- Job: carry the upright propeller shaft of a small drone; two per shaft, with centres 11 mm apart.
- Shaft: hardened steel, ground to 1.47 mm, up to 4,900 rpm.
- Housing: two nylon seats, 3.91 mm across and 2 mm deep. The lower opens downward, the upper upward.
- Radial load: about 1 N at the lower bushing, from the gear beside it.
- Thrust: 0.43 N upward, from a plastic gear hub of 3.4 mm diameter that rubs on the lower bushing's outer face.
- House dust, 0 to 40 °C, never oiled by the user.
- 800,000 a year.

With no oiling allowed, the bearing must bring its own. Porous bronze, pressed, sintered, sized and filled with oil, does so, and pressing suits 800,000 plain rings a year.

The bore is 1.5 mm, which leaves 0.03 mm on the shaft. The outside is 4 mm, 0.09 mm tight in the nylon, and the 2 mm length fills the seat. Over the 1.8 mm of straight bore, pressure is 1 / (1.47 × 1.8) = 0.38 MPa. At a rubbing speed of 0.38 m/s this is light work for oiled bronze.

Both ends are the same, so the ring cannot go in the wrong way round. A 0.2 mm chamfer outside leads it into the seat and still leaves a 3.6 mm face for the 3.4 mm hub. Chamfers of 0.1 mm in the bore guide the shaft.

The model, in CadQuery:

```python
"""Bushing. Porous bronze, sized and filled with oil."""

import cadquery as cq

PLAY = 0.1
BUSH_D = 4
BUSH_BORE = 1.5
BUSH_L = 2

bushing = (
    cq.Workplane("XY")
    .circle(BUSH_D / 2)
    .extrude(BUSH_L)
    .edges("%CIRCLE")
    .chamfer(0.2)
    .faces(">Z")
    .workplane()
    .hole(BUSH_BORE)
    .edges(cq.selectors.RadiusNthSelector(0))
    .chamfer(PLAY)
)

result = bushing
```
